Vacuum channels, 12 mm wide, are open on top of a carton gripper's plate and need closing airtight. 400 a year. Origin: the tool axis.

The plate is a skeleton of ribs, 300 wide, from y = -415 to 55, with 8 mm corners. It has M4 threads at x = ±143 (y = 43, -68.5, -180, -291.5, -403) and x = ±57.2 (y = 48, -408). Two ejectors sit on top, each sealing with an O-ring round a 12 mm port, at x = 0, y = -75 and -230. Their M4 screws are at x = 0, y = -58, -192, -213 and -347.

The arm's extension clamps through your piece: a 39.9 mm spigot at the origin, M6 at x = ±9, y = ±30, and a 6 mm dowel at x = -27. Vacuum reaches 0.8 bar. It rides on the end of a long arm, so keep it light.

The load is tiny: 0.08 MPa over a 12 mm channel bends a 1.5 mm sheet with 0.08 × 12² / (2 × 1.5²) = 2.6 MPa. So the sheet only has to be stiff enough to stay flat in handling, and 1.5 mm of 5052 weighs under 0.6 kg.

I cut it by laser to the plate's full outline and leave it flat. It is glued to the ribs, and the adhesive seals the channels; while that sets, the 14 M4 screws press down the edge. The inner channels lie up to 150 mm from those screws, too far for so thin a sheet, so a flat board that fits between the screw heads, with a hole for the dowel and 10 kg on it, presses the middle onto its ribs. Covering the windows too ties the thin ribs together as one skin.

The ports are 12 mm, as wide as the channels, with smooth sheet round them for the O-rings. The spigot's hole is 41 mm and the dowel's 6.6, both loose on purpose: the plate below does the locating, and a second tight fit would fight it.

The part in CadQuery (millimetres):

```python
"""Gripper lid."""

import cadquery as cq

CLEARANCE = {3: 3.4, 4: 4.5, 5: 5.5, 6: 6.6, 8: 9, 10: 11, 12: 13.5, 16: 17.5}
FLANGE_PILOT = 40
GRIPPER_SCREWS, GRIPPER_DOWEL_X = (18, 60), -27  # the screws go in from below, between the cups
GRIPPER_W = 300
GRIPPER_NOSE = 415
GRIPPER_TAIL = 55
GRIPPER_CORNER = 8
GRIPPER_LENGTH = GRIPPER_NOSE + GRIPPER_TAIL
GRIPPER_MID = (GRIPPER_TAIL - GRIPPER_NOSE) / 2
GRIPPER_RIM = 14
CHANNEL_W = 12
LID_T = 1.5
EJECTOR_YS = (-125, -280)
EJECTOR_SCREWS = 134
EJECTOR_PORT_AT = 50


def grid_of(xs, ys):
    return [(x, y) for x in xs for y in ys]


def both(size, middle=0):
    """Two places, size apart."""
    return middle - size / 2, middle + size / 2


def row(pitch, count, middle=0):
    return [middle + pitch * (k - (count - 1) / 2) for k in range(count)]


def gripper_screws():
    return grid_of(both(GRIPPER_SCREWS[0]), both(GRIPPER_SCREWS[1]))


def lid_screws():
    x, y = GRIPPER_W - GRIPPER_RIM, GRIPPER_LENGTH - GRIPPER_RIM
    return grid_of(both(x), row((y - 10) / 4, 5, GRIPPER_MID)) + grid_of(both(x / 2.5), both(y, GRIPPER_MID))


def ejector_screws():
    return [(0, y) for middle in EJECTOR_YS for y in both(EJECTOR_SCREWS, middle)]


def ejector_ports():
    return [(0, y + EJECTOR_PORT_AT) for y in EJECTOR_YS]


def make_gripper_lid():
    return (
        cq.Workplane("XY")
        .pushPoints([(0, GRIPPER_MID)])
        .rect(GRIPPER_W, GRIPPER_LENGTH)
        .extrude(LID_T)
        .edges("|Z")
        .fillet(GRIPPER_CORNER)
        .pushPoints([(0, 0)])
        .circle(FLANGE_PILOT / 2 + 0.5)
        .cutBlind(LID_T)
        .pushPoints(ejector_ports())
        .circle(CHANNEL_W / 2)
        .cutBlind(LID_T)
        .pushPoints(lid_screws() + ejector_screws())
        .circle(CLEARANCE[4] / 2)
        .cutBlind(LID_T)
        .pushPoints(gripper_screws() + [(GRIPPER_DOWEL_X, 0)])
        .circle(CLEARANCE[6] / 2)
        .cutBlind(LID_T)
    )


result = make_gripper_lid()
```
